A moulder's left cutter is driven by a long level belt that comes out through the back of the machine's body to a motor on an upright carrier plate, and this cover shuts the belt in between the two. The carrier moves with the cutter, so the body's outer face lies 120 to 250 mm ahead of the carrier's front; the opening there is 164 mm wide, centred on the spindle's line. A floor plate already lies under the belt, whose edges run 36 and 66 mm above it and whose two runs, next to the carrier, lie 69 mm left and 47 mm right of the spindle's line; the carrier is solid from 80 mm above the floor, and below that its legs leave a gap from 83 mm left to 53 mm right of the spindle's line. The body's opening runs from 10 mm below the floor plate's top to 342 mm above it, just under the cutter's slide; the two bars that hold the carrier, and a rib of the slide, pass through its upper part and move with the carrier. Only dust and knocks reach it, and 360 a year are wanted.

The gap to be covered changes by 130 mm as the cutter is set, so I fix the cover to the carrier and let its free end slide in and out of the body. It reaches 258 mm ahead of the carrier. With the motor farthest back, 7.5 mm of it is still inside the opening, which keeps the belt covered between body and carrier.

Over the roof, though, 260 mm of the opening's height stays open, and a hand put through it reaches the running belt just past the cover's free end. A taller cover would shut it, but would bury the nuts on the bars, which tension the belt. So I have asked the carrier's designer for a second guard, screwed to the carrier above this one: two sheet steel halves, left and right of the bars, 152 mm wide together, which reach as far forward as this cover and from its roof to 338 mm above the floor plate. Their tops meet over the bars and are cut out for the rib, and the right half must clear the heads of the motor's bolts. That leaves a 20 mm slot under the slide, which stops a hand well short of the belt, 272 mm lower. The machine must not run until both guards are on.

The width has little freedom. At 152 mm, the cover clears the opening by 6 mm each side, and its inner wall clears the nearer run of the belt by more than 5 mm.

It is a channel of 1.5 mm DC01, open below because the floor plate is there; its sides stop 1 mm above that plate. Laser cutting and bending suit 360 a year without dies. At the rear a tab, 104 mm wide, turns up from the roof against the solid part of the carrier and takes two M6 screws. The roof beside the tab and the right side end 4 mm short of the carrier, so the tab can be bent freely. On the left, however, the gap between the carrier's legs reaches 7 mm beyond the cover's outer face, and a fingertip put in there could touch the belt, which runs only 7 mm inside that face. So the left side, below its top 4 mm, runs on to the carrier and ends in a flange, turned 15 mm outward, that laps the carrier's leg by 8 mm.

The model, in OpenSCAD:

```openscad
// Left belt cover. Its origin lies on the spindle's line, at the carrier's rear face
// and 408 mm below the floor plate's top; -y points to the body.

$fn = 96;
eps = 0.01;

CLEARANCE = 6.6;  // M6
MOTOR_HEIGHT = 112;
LONG_BELT_CENTRES = 480;
MOTOR_X = -15;
GUARD_T = 1.5;
BEND_RELIEF = 4;
CARRIER_T = 20;
CARRIER_Z = 408;
// covers the belt between spindle and carrier
TUNNEL_W = 152;
TUNNEL_H = 82;
TUNNEL_FRONT = 90;
FLANGE_W = 104;
FLANGE_H = 24;
SIDE_FLANGE_W = 15;  // shuts the gap beside the carrier's left leg
TUNNEL_SCREWS = [for (x = [-40, 40]) [x, -CARRIER_T, CARRIER_Z + TUNNEL_H + 14]];

carrier_y = sqrt(pow(LONG_BELT_CENTRES, 2) - pow(MOTOR_X, 2)) - MOTOR_HEIGHT;
foot = CARRIER_Z;
top = foot + TUNNEL_H;
front = TUNNEL_FRONT - carrier_y;
back = -CARRIER_T - BEND_RELIEF;
bend_r = 2 * GUARD_T;  // outside radius of a bend

// An upright rectangle with its two top corners rounded.
module arch(w, bottom, top, r) {
    hull() {
        for (x = [-w / 2 + r, w / 2 - r])
            translate([x, top - r]) circle(r);
        translate([-w / 2, bottom]) square([w, 1]);
    }
}

// A rectangle from low to high with its lower right corner rounded.
module heel(low, high, r) {
    hull() {
        translate([high[0] - r, low[1] + r]) circle(r);
        translate(low) square([1, high[1] - low[1]]);
        translate([low[0], high[1] - 1]) square([high[0] - low[0], 1]);
    }
}

module tunnel() {
    translate([0, back, 0])
        rotate([90, 0, 0])
            linear_extrude(back - front)
                difference() {
                    arch(TUNNEL_W, foot + 1, top, bend_r);
                    arch(TUNNEL_W - 2 * GUARD_T, foot, top - GUARD_T, bend_r - GUARD_T);
                }
}

module flange() {
    translate([-FLANGE_W / 2, 0, 0])
        rotate([90, 0, 90])
            linear_extrude(FLANGE_W)
                difference() {
                    heel([-CARRIER_T - 10, top - GUARD_T],
                         [-CARRIER_T, top + FLANGE_H], bend_r);
                    heel([-CARRIER_T - 11, top],
                         [-CARRIER_T - GUARD_T, top + FLANGE_H + 1], bend_r - GUARD_T);
                }
}

// On the left side only. It stops short of the roof's bend.
module side_flange() {
    translate([0, 0, top - BEND_RELIEF])
        rotate([180, 0, 0])
            linear_extrude(top - BEND_RELIEF - foot - 1)
                difference() {
                    heel([-TUNNEL_W / 2 - SIDE_FLANGE_W, CARRIER_T],
                         [GUARD_T - TUNNEL_W / 2, CARRIER_T + 10], bend_r);
                    heel([-TUNNEL_W / 2 - SIDE_FLANGE_W - 1, CARRIER_T + GUARD_T],
                         [-TUNNEL_W / 2, CARRIER_T + 11], bend_r - GUARD_T);
                }
}

difference() {
    union() {
        tunnel();
        flange();
        side_flange();
    }
    for (p = TUNNEL_SCREWS)
        translate(p + [0, eps, 0])
            rotate([90, 0, 0])
                cylinder(d = CLEARANCE, h = GUARD_T + 2 * eps);
}
```
